Design the leg of a small two-legged walking toy. All sizes are from the crank pin's axis, with the leg upright.

A 2.9 mm screw is the crank pin and circles at 6 mm radius. A fixed 2 mm guide screw with a 5.7 mm flange stands 41.3 mm above the centre of that circle. It must steer the leg without ever stopping it. Two more 5.7 mm screw flanges sit 9 mm to either side of the guide screw. Between the crank's face and the pin's head there is 3.5 mm.

Below, two cross feet plug in from outside, 53 mm apart. Each has a tab 6 mm high, 6.3 mm over its crush ribs, and 2.7 to 3 mm thick, centred 39.25 mm below the pin. The feet carry the leg from underneath at 44.5 mm below.

One leg at a time carries the whole toy, 1.2 N, acting 21 mm to the side of the leg. 40,000 a year.

The pin's circle moves the guide screw between 41.3 − 6 = 35.3 and 41.3 + 6 = 47.3 mm above the pin. A slot from 29 to 52.5 mm therefore leaves more than 4 mm beyond the screw at both ends. It is 2.4 mm wide for the 2 mm screw, and the flange overlaps it on both sides.

The leg is one laser-cut piece of 3 mm plywood, with 0.25 mm of play on each face. At full swing its 10 mm width passes the neighbouring flanges by about 1 mm. An open notch, 1.5 mm wide, stands above the slot.

The 3.3 mm pin hole is the weakest place, with 6.7 mm of wood left. Walking bends it by 1.2 × 21 = 25 N mm over 10 mm³, about 2.5 MPa, which plywood takes easily. A hard sideways knock could still break it.

At the foot a 64 × 10.5 mm bar holds two mortises of 2.9 × 6 mm, with 2.25 mm of wood above and below. The tabs' ribs grip in the 6 mm.

The model, in FreeCAD:

```python
"""Leg."""

import FreeCAD as App
import Part
from FreeCAD import Vector

PLY = 3  # basswood three-ply at its nominal size; such sheet measures 2.7 to 3
TENON = 6
MORTISE_W = PLY - 0.1  # sheet runs under its nominal size
LEG_W, LEG_TOP, LEG_R = 10, 61, 1.5
PIVOT_HOLE = 3.3
SLOT_W, SLOT_FROM, SLOT_TO = 2.4, 29, 52.5
NOTCH_W, NOTCH_FROM = 1.5, 54.5
BAR_L, BAR_H, BAR_TOP = 64, 10.5, -34
FOOT_PITCH = 53

leg = Part.makeBox(LEG_W, LEG_TOP - BAR_TOP, PLY, Vector(-LEG_W / 2, BAR_TOP, 0))
top_corners = [
    e for e in leg.Edges
    if abs(e.CenterOfMass.y - LEG_TOP) < 1e-6 and abs(e.CenterOfMass.z - PLY / 2) < 1e-6
]
leg = leg.makeFillet(LEG_R, top_corners)

bar = Part.makeBox(BAR_L, BAR_H, PLY, Vector(-BAR_L / 2, BAR_TOP - BAR_H, 0))
leg = leg.fuse(bar).removeSplitter()

mortises = [
    Part.makeBox(
        MORTISE_W, TENON, PLY,
        Vector(x - MORTISE_W / 2, BAR_TOP - BAR_H / 2 - TENON / 2, 0),
    )
    for x in (-FOOT_PITCH / 2, FOOT_PITCH / 2)
]

pivot = Part.makeCylinder(PIVOT_HOLE / 2, PLY)

r = SLOT_W / 2
low, high = SLOT_FROM + r, SLOT_TO - r
slot_wire = Part.Wire([
    Part.LineSegment(Vector(r, low, 0), Vector(r, high, 0)).toShape(),
    Part.Arc(Vector(r, high, 0), Vector(0, SLOT_TO, 0), Vector(-r, high, 0)).toShape(),
    Part.LineSegment(Vector(-r, high, 0), Vector(-r, low, 0)).toShape(),
    Part.Arc(Vector(-r, low, 0), Vector(0, SLOT_FROM, 0), Vector(r, low, 0)).toShape(),
])
slot = Part.Face(slot_wire).extrude(Vector(0, 0, PLY))

notch = Part.makeBox(NOTCH_W, LEG_TOP - NOTCH_FROM, PLY, Vector(-NOTCH_W / 2, NOTCH_FROM, 0))

for cutter in mortises + [pivot, slot, notch]:
    leg = leg.cut(cutter)

result = leg
Part.show(result)
```
